- The gripping face of a robot's finger, which must hold smooth, wet or oily objects without slipping.
- The finger has a flat 14 mm wide. Along the finger it runs from x = 12 to x = 68.5 mm; x = 0 is the finger's pivot.
- Beyond the flat, from x = 71 mm, comes a hard fingertip, whose face stands 5.5 mm above the flat. Both faces should meet an object together.
- The two fingers stay parallel and squeeze with up to 250 N.
- Fuel, oil, mud and rain reach it. It wears, and gets replaced.
- Two per robot: 600 a year.

Oil and fuel rule out natural rubber, so the pad is NBR.

Smooth rubber floats on a wet surface, so the face needs ribs across the finger. All ribs run straight through, which makes the pad one constant profile. It can therefore be cut sideways from 12 mm sheet by water jet: the sheet's thickness becomes the pad's width, and the ribs come with the outline, without a mould. A steel-rule die won't do: the sheet is twice as thick as the pad, so the rubber would bulge under the blades and leave the gripping and the glued face hollow.

The pad is 54 mm long, from x = 14 to 68, which leaves 3 mm to the fingertip. At 12 mm wide it stays 1 mm inside each edge of the finger, so it is less easily peeled off. It is 5.5 mm thick, flush with the tip.

Six ribs stand at a pitch of 9 mm, with grooves 2.5 mm deep for water and dirt. Their tops are 5.3 mm long and share the grip: 250 / (6 x 5.3 x 12) = 0.66 MPa. The pad is glued on.

The model, in CadQuery:

```python
"""Finger pad. x runs along the finger from its pivot; the finger's flat lies at y = -2, and the ribs point toward -y."""

import cadquery as cq

PAD_FACE = -7.5
PAD_X = (14, 68)

ribs = [p for k in range(6) for x in [PAD_X[0] + (PAD_X[1] - PAD_X[0]) * k / 6] for p in ((x, PAD_FACE + 2.5), (x + 2.5, PAD_FACE), (x + 7.8, PAD_FACE))]
pad = (
    cq.Workplane("XY")
    .polyline([(PAD_X[0], -2), *ribs, (PAD_X[1], PAD_FACE + 2.5), (PAD_X[1], -2)])
    .close()
    .extrude(6, both=True)
)

result = pad
```
